- Closes one end of a control cabinet that must keep out dust and splashes (IP54).
- Datum: the lower front corner of the cabinet's outside; depth runs back, height up.
- Neighbour: a folded shell in 2 mm sheet, 200 mm deep and 528 high outside, with 3 mm inside radii. At the back it has 28 mm lips turned in at top and bottom, their inner face at depth 198.
- A flat upright strip, also with its inner face at 198, fills the 472 mm between the lips. It is carried by this part and takes the pressure of the cover's gasket.
- No other load; the electrical gear hangs on the shell.
- Coated after assembly. 120 a year.

A tight seam needs a plate that drops into the shell without filing. I cut it 195.5 x 523.5 mm. Pushed into the lower front corner, it has 0.5 mm of play at the top and at the lips, which a weld closes easily. Its corners have the shell's 3 mm inside radius, so no hole is left there.

Between the lips the rear edge steps out to depth 198, over a height of 470 mm. The upright strip lies flat on that edge and comes out level with the lips, so the gasket meets one plane. The step is 1 mm short of each lip, so it cannot hold the plate off.

The sheet is 2 mm DC01, like the shell, so both take the same weld heat. The laser cuts the whole outline; there is no fold and no hole. It is welded in and coated with the cabinet.

CAD program (CadQuery, mm):

```python
"""Cabinet end."""

import cadquery as cq

SHEET = 2
CABINET_D = 200
CABINET_H = 528
CABINET_LIP = 28

# it is tacked into the shell's lower front corner, and has play to the others
end = (
    cq.Workplane("XY", origin=(0, SHEET, SHEET))
    .box(SHEET, CABINET_D - 2 * SHEET - 0.5, CABINET_H - 2 * SHEET - 0.5, centered=(True, False, False))
    .edges("|X")
    .fillet(1.5 * SHEET)
)

# the jamb lies on this edge
edge = cq.Workplane("XY", origin=(0, CABINET_D - 1.5 * SHEET, CABINET_H / 2)).box(
    SHEET, SHEET, CABINET_H - 2 * CABINET_LIP - 2
)

result = end.union(edge)
```
